Two flat inductive switches watch the ends of a nut block's travel, and this part holds them above it while bridging the drive's two end blocks. Both blocks are level, 36 mm above the screw's axis, with M4 holes at (12, 0) and (8, 223), given across and along from the drive's swivel; the nut block is 24 mm long, tops out at 34.5 mm, and its middle travels from 71 to 197 mm. Swinging plates leave 16 mm to each side of the middle beyond the first block, each switch has a 6 mm nose, 3.7 mm long, 12 mm from its M3 screw, it carries only their few grams under steady vibration, and 80 are wanted a year.

The gap to the nut block sets the thickness. Through 3 mm sheet, a 3.7 mm nose comes out 0.7 mm below and looks at the block from 0.8 mm away. The sheet itself clears the block by 1.5 mm.

The noses go at 61 and 205 mm along, which the 24 mm block covers just as it reaches each end. Their holes are 7 mm, so the sheet doesn't touch the noses, and the M3 screws go into holes 12 mm further on.

The rail is 234 mm long and 21 mm wide. It reaches 13 mm to the screw side, which leaves 3 mm to the swinging plate. Only over the first block does it widen to 17 mm, to get metal round the M4 hole there. It is one flat laser-cut piece of aluminium, anodised black.

CAD program (build123d, mm):

```python
"""Switch rail. x runs across and y along from the drive's swivel; z = 0 is the underside, which lies on the end blocks 36 mm above the screw's axis."""

import math
from build123d import *

END_PLATE_Y = 218
SWITCH_Y = (73, 217)
SWITCH_NOSE = 12
Z = Vector(0, 0, 1)
ADD = Mode.ADD
CUT = Mode.SUBTRACT
THROUGH = 2000


def drawn(path):
    """A face from rows of (start, middle, end) of arcs, joined by straight lines; a sharp corner is a row of one point."""
    with BuildSketch() as sketch:
        with BuildLine():
            for row, after in zip(path, path[1:] + path[:1]):
                if len(row) == 3:
                    ThreePointArc(*row)
                if (row[-1] - after[0]).length > 1e-6:
                    Line(row[-1], after[0])
        make_face()
    return sketch.sketch


def outline(*corners):
    """A polygon through (u, v) or, with a rounded corner, (u, v, radius)."""
    points, path = [Vector(c[0], c[1]) for c in corners], []
    for k, (corner, point) in enumerate(zip(corners, points)):
        if len(corner) < 3 or not corner[2]:
            path.append((point,))
            continue
        a, b = (points[k - 1] - point).normalized(), (points[(k + 1) % len(points)] - point).normalized()
        half = math.acos(a.dot(b)) / 2
        reach, rise = corner[2] / math.tan(half), corner[2] / math.sin(half) - corner[2]
        path.append((point + a * reach, point + (a + b).normalized() * rise, point + b * reach))
    return drawn(path)


def plan(sketch, z0, z1, mode=ADD):
    """Extrudes an (x, y) sketch upward."""
    extrude(Plane.XY.offset(z0) * sketch, z1 - z0, dir=Z, mode=mode)


def turned(*corners, at=(0, 0, 0), way=Z, mode=ADD):
    """Revolves a (radius, height) outline."""
    revolve(Plane(at, z_dir=way).location * (Plane.XZ * outline(*corners)), Axis(at, way), mode=mode)


def hole(at, way, d, depth=THROUGH, sink=0, point=False):
    """A hole from its mouth, with a 90 degree countersink of diameter sink; it may end in the drill's point."""
    mouth = [(sink / 2, 0), (d / 2, (sink - d) / 2)] if sink else [(d / 2, 0)]
    turned((0, 0), *mouth, (d / 2, depth), (0, depth + 0.3 * d * point), at=at, way=way, mode=CUT)


with BuildPart() as part:
    plan(outline((-8, -6, 2), (17, -6, 2), (17, 6, 2), (13, 12, 4), (13, END_PLATE_Y + 10, 2), (-8, END_PLATE_Y + 10, 2)), 0, 3)
    for x, y, d in ((12, 0, 4.5), (8, END_PLATE_Y + 5, 4.5), *[row for y in SWITCH_Y for row in ((0, y, 3), (0, y - SWITCH_NOSE, 7))]):
        hole((x, y, 0), Z, d)

result = part.part
```
